Three swinging blades of a robotic mower hang on this disc, which turns at 3,000 rpm and has to stop within two seconds on a motor that brakes with about 0.16 N m. Measured from the underside of the drive hub's 37 mm flange, where the disc is fixed by three M4 screws on a 28 mm circle round a 13 mm boss, a centre screw's head ends 6.7 mm below and the cutting plane is 10.5 mm below; the ribs of a fixed shield start 4 mm above. The blades are 35 × 18 mm and pivot at a radius of 86 mm on M4 shoulder screws, with their tips 23.6 mm beyond the pivots; each blade and its screw pull outward with about 36 N among wet grass and stones, and 20,000 discs are needed a year.

Stopping time asks for low inertia. In PA6-GF30 a 2.5 mm disc weighs about 100 g; aluminium of that thickness would weigh twice as much.

The radius is 98 mm. A blade that a stone knocks back by a quarter turn reaches 97.9 mm, so it hides just inside the rim, while a blade flung out cuts 12 mm beyond it.

The centre is raised 7 mm above the rim. That lifts the hub's screw heads clear of the grass: the lowest ends 6.7 mm below the flange, and the rim's underside runs at 9.5 mm, just above the blades. The cone between the two levels also stiffens the disc.

Plastic threads would not last under blades that are changed often, so three 10 mm bosses take threaded inserts. Six ribs on top, 4.5 mm high, stiffen the outer part, and three of them run to the bosses.

CAD program (CadQuery, mm):

```python
"""Cutting disc, as fitted, with z upward. The underside of the hub's flange lies at z = -14.5."""

from math import radians, tan
import cadquery as cq

WALL = 2.5
DRAFT = 1
CLEAR_4 = 4.5
BLADES = 3
BLADE_PIVOT_R = 86
DISC_R, DISC_Z, DISC_SCREW_R = 98, (-24, -17, -14.5), 14


def lean(height, draft=DRAFT):
    return abs(height) * tan(radians(draft))


def rib(start, end, angle, root, tip, thick=1.4, draft=0.6):
    grow = 2 * lean(tip - root, draft)
    return (
        cq.Workplane("XY", origin=((start + end) / 2, 0, root))
        .rect(end - start + grow, thick + grow)
        .workplane(offset=tip - root)
        .rect(end - start, thick)
        .loft(ruled=True)
        .rotate((0, 0, 0), (0, 0, 1), angle)
    )


def disc_line(lift=0):
    low, centre, _ = DISC_Z
    return [(0, centre + lift), (24, centre + lift), (58, low + lift), (DISC_R, low + lift)]


low, centre, top = DISC_Z
disc = (
    cq.Workplane("XZ")
    .polyline([*disc_line(), *disc_line(WALL)[::-1]])
    .close()
    .revolve(360, (0, 0, 0), (0, 1, 0))
)

post_height = 8.5 - WALL
posts = (
    cq.Workplane("XY", origin=(0, 0, low + WALL))
    .polarArray(BLADE_PIVOT_R, 0, 360, BLADES)
    .circle(10 / 2 + lean(post_height))
    .extrude(post_height, taper=DRAFT)
)
disc = disc.union(posts)

for k in range(2 * BLADES):
    end = BLADE_PIVOT_R - 4 if k % 2 == 0 else DISC_R - 4
    disc = disc.union(rib(56, end, k * 60, low + 2, low + 7))

pivot_holes = (
    cq.Workplane("XY", origin=(0, 0, low))
    .polarArray(BLADE_PIVOT_R, 0, 360, BLADES)
    .circle(5 / 2)
    .extrude(8.5)
)
hub_hole = cq.Workplane("XY", origin=(0, 0, centre)).circle(13.1 / 2).extrude(top - centre)
screw_holes = (
    cq.Workplane("XY", origin=(0, 0, centre))
    .polarArray(DISC_SCREW_R, 60, 360, 3)
    .circle(CLEAR_4 / 2)
    .extrude(top - centre)
)
disc = disc.cut(pivot_holes).cut(hub_hole).cut(screw_holes)

result = disc
```
